A camera hangs under the bridge of a delivery robot and reads labels on the load. This part holds it at its angle.

Datum: the bridge's underside, at the camera's middle in x and the bridge's middle in y; y forward, z up (mm).
- Two M4 screws come down through the bridge at x ±17, y 38.
- The camera's cable, with a plug 12 x 6.5, comes down at x 0, y 36, through a nylon bush held in the bridge. The bush is 19.2 x 9.2 outside and 18 x 8 inside, and ends at z -2.
- The camera is 54 wide, 36 long and 32 deep. Its flat back has four M3 threads, at x ±17, in rows 18 apart.
- It looks along its back, and must look down and to the rear, 35° from the vertical.
- A tote lifted carelessly may hit the camera with 100 N, at worst on its lower end.
- Keep everything within 60 of the bridge, above the load.
- 300 a year, indoors and in plain sight.

The knock decides the material: 100 N on the camera's lowest edge, 53 mm below the bridge, is about 5 N m on a small plate. I use 3 mm mild steel, cut by laser, bent once and powder coated.

A flange lies against the bridge, and a plate 39 mm long hangs from it at 35° to the vertical. Since the camera looks along its back, the bend alone sets the view. Both legs are 54 mm wide, like the camera.

The weakest section runs through the cable slot and the two nut holes, where 24 mm of width is left. There the worst knock gives about 145 MPa, under the steel's 235 MPa, so the bracket keeps its shape. In 2 mm sheet it would be about 320 MPa, and the bracket would bend from about 70 N, 30 N short of the knock.

The camera's four M3 screws are 8 mm long, and reach 5 mm into it. I ask the bridge's designer for M4 screws of 12 mm instead of 10, which pass right through their nuts, and for a cable bush 1 mm longer. It then ends at z -3, level with the flange's underside, and keeps the cable off the slot's edge.

The screws come from above into clinch nuts in the flange, so nobody has to hold a nut beside the camera. The slot is 20 x 10 mm and takes the bush, whose 18 x 8 mm opening passes the plug.

The part in build123d (millimetres):

```python
"""Camera bracket. Its flange lies under z = 0; the camera looks along the slanted plate, down and to the rear."""

import math
from build123d import *

CLEAR = {3: 3.4, 4: 4.5, 5: 5.5, 6: 6.6}
SHEET = 3  # in 2 the bracket would bend from a knock of 70 N
CLINCH = {4: (5.4, 7.9, 2), 5: (6.4, 8.7, 2), 6: (8.7, 11, 4)}  # shank, body, height
SIDES = (1, -1)
CAMERA = (54, 32, 36)
CAMERA_X = 13
CAMERA_Y = 24
CAMERA_TILT = 35
BRACKET_PLATE, BRACKET_FLANGE = 39, 24
CAMERA_SCREWS = [(u, v) for u in (-17, 17) for v in (-10, -28)]
BRACKET_SCREWS, CAMERA_LEAD = [(CAMERA_X + u, 38) for u in (-17, 17)], (CAMERA_X, 36)
USB_SLOT = (20, 10)


def moved(points, x, y):
    return [(x + u, y + v) for u, v in points]


def slot(length, width, place=(0, 0)):
    with BuildSketch() as outline:
        with Locations(place):
            SlotOverall(length, width)
    return outline.face()


def folded(points, t):
    """The section of a sheet whose middle runs through the points; each bend has an inner radius of one thickness."""
    path = [Vector(*p) for p in points]
    ways = [(b - a).normalized() for a, b in zip(path, path[1:])]
    flanks = []
    for side in SIDES:
        beside = [Vector(-w.Y, w.X) * (side * t / 2) for w in ways]
        edges, last = [], path[0] + beside[0]
        for corner, u, v, n, m in zip(path[1:], ways, ways[1:], beside, beside[1:]):
            back = 1.5 * t * math.tan(math.radians(u.get_angle(v)) / 2)
            start, end = corner - u * back + n, corner + v * back + m
            edges += [Edge.make_line(last, start), Edge.make_tangent_arc(start, u, end)]
            last = end
        flanks.append([*edges, Edge.make_line(last, path[-1] + beside[-1])])
    ends = [Edge.make_line(flanks[0][k] @ at, flanks[1][k] @ at) for k, at in ((0, 0), (-1, 1))]
    return Face(Wire([*flanks[0], *flanks[1], *ends]))


def fold(plane, points, t, start, end):
    """Adds a bent strip: its section lies in the plane, and it runs from start to end along the plane's normal."""
    extrude(plane.offset(start) * folded(points, t), amount=end - start, dir=plane.z_dir)


def holes(points, d, plane=Plane.XY, depth=None):
    with Locations(plane), Locations(*points):
        Hole(d / 2, depth)


CAMERA_BACK = Plane(Pos(0, CAMERA_Y, -SHEET / 2) * Rot(90 - CAMERA_TILT, 0, 0)).offset(-SHEET / 2)

tilt, plate = math.radians(CAMERA_TILT), BRACKET_PLATE
tip = (CAMERA_Y - plate * math.sin(tilt), -SHEET / 2 - plate * math.cos(tilt))
with BuildPart() as bracket:
    fold(Plane.YZ, [tip, (CAMERA_Y, -SHEET / 2), (CAMERA_Y + BRACKET_FLANGE, -SHEET / 2)], SHEET, -CAMERA[0] / 2, CAMERA[0] / 2)
    holes(moved(BRACKET_SCREWS, -CAMERA_X, 0), CLINCH[4][0], depth=SHEET + 1)
    extrude(slot(*USB_SLOT, (0, CAMERA_LEAD[1])), amount=-SHEET, mode=Mode.SUBTRACT)
    holes(CAMERA_SCREWS, CLEAR[3], CAMERA_BACK, SHEET + 1)

result = bracket.part
```
